Casting leaves four round openings, 70 mm across, in the hollow aluminium arms of a robot that stacks sacks in dusty plants. Each needs closing so that dust doesn't collect inside; around it lies a flat milled face at least 118 mm across, with four M6 threads on a 94 mm circle about the opening's centre. Nothing runs inside and there is no pressure to hold, the covers come off only for inspection, and 1,200 are used a year.

With no load and no pressure, a flat disc is enough. It is laser-cut from 3 mm 5052 aluminium sheet, which is light and won't set up corrosion against the aluminium arm.

At 116 mm across it stays inside the milled face all round, so no edge stands out to catch a sleeve. It laps the opening by 23 mm, room enough for the screws. Four holes of 6.6 mm match the M6 threads.

There is no gasket: metal on a milled face keeps out settling dust, though not a water jet. Tumbling takes the burr off the cut edges before painting.

The model, in CadQuery:

```python
"""Core cover."""

import math
import cadquery as cq


def polar(r, angle, centre=(0, 0)):
    return (centre[0] + r * math.cos(math.radians(angle)), centre[1] + r * math.sin(math.radians(angle)))


def circle_of(d, count, start=0, centre=(0, 0)):
    return [polar(d / 2, start + 360 * k / count, centre) for k in range(count)]


CLEAR = {3: 3.4, 4: 4.5, 5: 5.5, 6: 6.6, 8: 9, 10: 11, 12: 13.5, 16: 17.5, 20: 22}
COVER_D = 116
COVER_T = 3
COVER_HOLES = circle_of(94, 4, 45)

result = (
    cq.Workplane("XY")
    .circle(COVER_D / 2)
    .pushPoints(COVER_HOLES)
    .circle(CLEAR[6] / 2)
    .extrude(COVER_T)
)
```
